Design one half of the hollow node of our construction kit. Four per set close a drive unit, which children must see but not open; a fifth hangs open as a carousel seat. We need 100,000 a year.

Datum is the node's centre, with the split at z = 0 and a 2 mm shaft along x. Ports lie on +z and, split in half, on ±x and ±y. Each ends at 33.5 mm, with a 9.6 mm bore and an octagon 12.6 mm across flats 8.5 mm behind its tip, tapering 0.6 degrees a side, corners on the axes. Links lie against planes at 24.5 mm.

The shaft needs bearings between x = 16.2 and 17.8 on both sides. Drive frames bring keys there, 1.6 wide and 2.5 high, at y = ±4.6.

The mating half has a groove 0.7 wide and 0.15 deep round its seam. On each diagonal it has a recess 18.2 long and 1.4 deep, whose outer wall is 22.87 from the centre. Joints pull at about 19 N.

Children have to see the drive, so the half is clear PC, injection moulded and drawn along the z port. The split ports then need no slides.

The wall is 1.5 mm. Flat diamonds at 24.5 mm carry the ports and meet the links, and low pyramids fill the corners between them.

Two cross walls at x = ±17, 1.6 mm thick at the root, hold the shaft in 2.3 mm notches. Slots 1.7 mm wide beside them take the frames' keys and stop a drive unit from turning. The walls' roots run up to z = 15.8, into the roof, which at y = 0 is at 15.62 over their inner faces. Roots that ended at z = 15.25 would leave an undercut 0.37 mm high and about 4 mm long at each wall, which would lock the half on its core.

Four lips, 18 long and 1.2 deep, enter the other half's recesses with 0.05 mm of room at their outer faces, and so line up the seam. The halves are welded ultrasonically. A ridge 0.5 wide and 0.35 high runs round the rim and out along the split ports. Its section of about 0.10 mm² just fills the 0.7 x 0.15 groove.

CAD program (build123d, mm):

```python
"""Lip half."""

from functools import cache
from math import cos, radians, sin, sqrt, tan
from build123d import *

PITCH = 68
JOINT = PITCH / 2  # from a capsule's centre to the plane where two ports meet
PORT_AF, PORT_BORE = 12.6, 9.6  # octagon across flats at a socket's mouth; port and socket share one slight taper
STOP_RING = 1  # between the two sockets of a sleeve
SLEEVE_L = 18
SOCKET_DEPTH = (SLEEVE_L - STOP_RING) / 2
PORT_END = JOINT - STOP_RING / 2
WALL, DRAFT, RIB_DRAFT, LEAD = 1.5, 1, 0.6, 0.4
PLAY = 0.2  # running clearance and end play
FIT = 0.1  # clearance of keys, dowels and the gears' bearings
BEAD_W, BEAD_H, BEAD_FLANK = 0.5, 0.35, 30  # a weld's energy director, drawn as moulded
FACE, DIAMOND, APEX, FACE_LEAN = 24.5, 9.5, 15.5, 0.2
INSIDE = (FACE - WALL) / FACE
RIM = (FACE + DIAMOND) / sqrt(2)  # centre to the rim's slanting sides
LIP_W, LIP_H, LIP_L, LIP_STEP = 1.1, 1.2, 18, 0.25  # stepped seam
BEARING_AT, BEARING_T = 17, 1.6
BEARING_ROOT = 15.8  # inside the roof, which is at 15.62 over the walls' inner faces: no undercut on the core
KEY_Y = 4.6
KEY_W = 1.6
KEY_H = 2.5
SHAFT_D = 2
BEARING_D = SHAFT_D + FIT
NOTCH_D = BEARING_D + PLAY  # the shell carries the plain shaft, and stays clear of those that have bearings of their own
LEAN, TAPER = tan(radians(DRAFT)), 2 * tan(radians(RIB_DRAFT))  # a side, and on a diameter


def polar(radius, angle):
    return (radius * cos(radians(angle)), radius * sin(radians(angle)))


def level(z):
    return Plane.XY.offset(z)


def tapered(d, z0, z1, draft=RIB_DRAFT):
    """A round boss or core along z, d across at z0 and narrower toward z1."""
    with BuildPart() as boss:
        with BuildSketch(level(z0)):
            Circle(d / 2)
        extrude(amount=z1 - z0, taper=draft)
    return boss.part


def slab(length, width, z0, z1, x=0, y=0, radius=0, draft=DRAFT):
    """A rib, pad or pocket along z, full size at z0 and smaller toward z1."""
    with BuildPart() as pad:
        with BuildSketch(level(z0)):
            with Locations((x, y)):
                RectangleRounded(length, width, radius) if radius else Rectangle(length, width)
        extrude(amount=z1 - z0, taper=draft)
    return pad.part


def port(root, tip):
    """The kit's octagonal port along z, still solid, with its corners on the axes."""
    with BuildPart() as stub:
        with BuildSketch(level(root)):
            RegularPolygon((PORT_AF + TAPER * (abs(tip - root) - SOCKET_DEPTH)) / 2, 8, major_radius=False)
        extrude(amount=tip - root, taper=RIB_DRAFT)
        chamfer(stub.edges().group_by(Axis.Z)[-1 if tip > root else 0], LEAD)
    return stub.part


def capsule_dome(size=1):
    """The solid half of the faceted ball."""
    corners = [(*polar(APEX * sqrt(2), 45 + a), APEX) for a in range(0, 360, 90)]
    for a in range(0, 360, 90):
        side = [(FACE, DIAMOND, 0), (FACE, -DIAMOND, 0), (FACE - FACE_LEAN, 0, DIAMOND), (DIAMOND, 0, FACE)]
        corners += [Vector(p).rotate(Axis.Z, a) for p in side]
    with BuildPart() as dome:
        ConvexPolyhedron([Vector(p) * size for p in corners])
    return dome.part


@cache
def shell_half():
    with BuildPart() as walls:
        for way in (1, -1):
            add(slab(BEARING_T, 2 * FACE, BEARING_ROOT, 0, x=way * BEARING_AT, draft=RIB_DRAFT))
        add(capsule_dome((1 + INSIDE) / 2), mode=Mode.INTERSECT)
        for y in (KEY_Y, -KEY_Y):
            add(slab(2 * FACE, KEY_W + FIT, 0, KEY_H, y=y, draft=RIB_DRAFT), mode=Mode.SUBTRACT)
    with BuildPart() as shell:
        for a in range(0, 360, 90):
            add(Rot(0, 0, a) * Rot(0, 90, 0) * port(FACE - WALL, PORT_END + LEAN))
        add(slab(2 * PORT_END, 2 * PORT_END, 0, FACE), mode=Mode.INTERSECT)
        add(capsule_dome())
        add(port(FACE - WALL, PORT_END))
        add(capsule_dome(INSIDE), mode=Mode.SUBTRACT)
        for turn in ((0, 90, 0), (90, 0, 0)):
            Cylinder(PORT_BORE / 2, PITCH, rotation=turn, mode=Mode.SUBTRACT)
        add(tapered(PORT_BORE, FACE - WALL, JOINT), mode=Mode.SUBTRACT)
        add(walls.part)
        Cylinder(NOTCH_D / 2, 2 * FACE, rotation=(0, 90, 0), mode=Mode.SUBTRACT)
    return shell.part


def weld_seam(width):
    """The strip along which two halves are welded: round the rim, and out along both edges of each split port."""
    edge, face = PORT_BORE / 2 + WALL / 2, FACE - WALL / 2
    corner = (RIM + RIM * INSIDE + LIP_STEP) / sqrt(2) - face
    run = [(PORT_END - WALL, edge), (face, edge), (face, corner)]
    with BuildSketch() as quarter:
        with BuildLine():
            Polyline(*run, *[(y, x) for x, y in run[::-1]])
            offset(amount=width / 2, kind=Kind.INTERSECTION)
        make_face()
    with BuildSketch() as seam:
        with PolarLocations(0, 4):
            add(quarter.sketch)
    return seam.sketch


outer = RIM * INSIDE + LIP_STEP
with BuildPart() as roots:  # carry the lips up into the leaning wall
    for a in range(45, 360, 90):
        add(Rot(0, 0, a) * slab(2 * LIP_W, LIP_L, 0, DIAMOND, x=outer, draft=-RIB_DRAFT))
    add(capsule_dome((1 + INSIDE) / 2), mode=Mode.INTERSECT)
with BuildPart() as half:
    add(shell_half())
    add(roots.part)
    with BuildSketch():
        with PolarLocations(outer, 4, 45):
            Rectangle(LIP_W, LIP_L, align=(Align.MAX, Align.CENTER))
    extrude(amount=-LIP_H)
    extrude(weld_seam(BEAD_W), amount=-BEAD_H, taper=BEAD_FLANK)

result = half.part
```
